One piece is to guide a vent's poppet, hold its spring and anchor the canopy. Measure from the underside of the plastic bridge it is fixed in; the bridge is 7.1 thick there.

Above: the 0.76 canopy, then a 1/4-20 nut, 8 high. The piece must not turn with the nut.

Below: a spring, 9.3 inside, pushes a washer (8.4 bore, 1.6 thick) down with 17 N. The washer's lower face rests at −14.6 on a DIN 6799 size 5 clip, 0.7 thick, and the poppet lifts it by 2.5.

The poppet's tube has an 8.4 bore with a closed floor. At rest the bore runs from −27.5 to −48; shut, from −18.6 to −39.1. At test pressure the floor rises 2 more and must not touch. Water in the tube must get out quickly. The poppet is put on blind.

It stands in water up to 60 °C. 60,000 a year.

I turn it from 3/8 inch hexagon bar, brass C360, which cuts fast and gives the anti-turn shape for nothing. A 5 mm length of hexagon stays in the bridge. The thread relief above it fills with plastic when the bridge is moulded round it, so the spring's 17 N can't draw the stem down. The stud ends at 16.5, just through the nut.

The pin is 8 mm, with 0.4 mm of play in the tube, and 36 long. That leaves 8.5 mm of it in the bore when the poppet is down, and 3.1 mm to the floor when it is shut, enough for the 2 mm of rise under test. A 2 mm point, down to 5 mm, helps it find the tube.

Two flats, 6.8 across, run 18 mm up from the tip. They reach just past the bore's upper end in the shut position, so water has a way out over the whole stroke. A 5 mm groove takes the clip.

CAD program (CadQuery, mm):

```python
"""Vent stem. From the underside of the bridge. Two flats let water out of the poppet's tube; its point clears the tube's floor at test pressure."""

import cadquery as cq
from math import cos, radians, tan

STUD = 6.35, 1.27  # 1/4-20 UNC
BODY_H = 111
BRIDGE_Z = 20.5
VENT_STEM_D, VENT_STEM_L, VENT_POINT, VENT_FLATS, VENT_FLATS_L = 8, 36, (5, 2), 6.8, 18
VENT_STEM_AF, VENT_HEX_L, STUD_L, STUD_RELIEF = 9.525, 5, 16.5, (4.7, 1.6)
CLIP_GROOVE_D = 5
CLIP_T = 0.7
WASHER_T = 1.6
VENT_SPRING = dict(wire=1.1, outer=11.5, active_coils=4, free_length=19, fitted_length=13)
WASHER_Z = BODY_H + BRIDGE_Z - VENT_SPRING["fitted_length"] - WASHER_T


def turned(points):
    """A solid of revolution about Z from (radius, z) corners."""
    return cq.Workplane("XZ").polyline(points).close().revolve(360, (0, 0, 0), (0, 1, 0))


def corners(flats, z, way):
    """The 30 degree chamfer of a hexagon's corners, from its face at z."""
    face, reach = (flats - 0.4) / 2, flats / 2 / cos(radians(30)) + 0.3
    return [(face, z), (reach, z + way * (reach - face) * tan(radians(30)))]


def hexagon(flats, low, high):
    top = corners(flats, high, -1)[::-1]
    foot = corners(flats, low, 1)
    bar = cq.Workplane("XY", origin=(0, 0, low)).polygon(6, flats / cos(radians(30))).extrude(high - low)
    return bar.intersect(turned([(0, low), *foot, *top, (0, high)]))


def ring(bore, outside, height, z):
    return cq.Workplane("XY", origin=(0, 0, z)).circle(outside / 2).circle(bore / 2).extrude(height)


def flats(across, low, high):
    """What two flats take off a stem."""
    return (
        cq.Workplane("XY", origin=(0, 0, low))
        .pushPoints([(0, across / 2 + 5), (0, -across / 2 - 5)])
        .rect(20, 10)
        .extrude(high - low)
    )


CLIP_TOP = WASHER_Z - BODY_H - BRIDGE_Z
CLIP_GROOVE = CLIP_TOP - CLIP_T, CLIP_TOP + 0.1
VENT_STUD = [(STUD[0] / 2 - 0.7, STUD_L), (STUD[0] / 2, STUD_L - 0.7), (STUD[0] / 2, VENT_HEX_L)]
VENT_PIN = [(VENT_POINT[0] / 2, -VENT_STEM_L), (VENT_STEM_D / 2, VENT_POINT[1] - VENT_STEM_L), (VENT_STEM_D / 2, 0)]

result = (
    hexagon(VENT_STEM_AF, 0, VENT_HEX_L)
    .union(turned([(0, STUD_L), *VENT_STUD, *VENT_PIN[::-1], (0, -VENT_STEM_L)]))
    .cut(ring(STUD_RELIEF[0], VENT_STEM_AF, STUD_RELIEF[1], VENT_HEX_L))
    .cut(ring(CLIP_GROOVE_D, VENT_STEM_AF, CLIP_GROOVE[1] - CLIP_GROOVE[0], CLIP_GROOVE[0]))
    .cut(flats(VENT_FLATS, -VENT_STEM_L, VENT_FLATS_L - VENT_STEM_L))
)
```
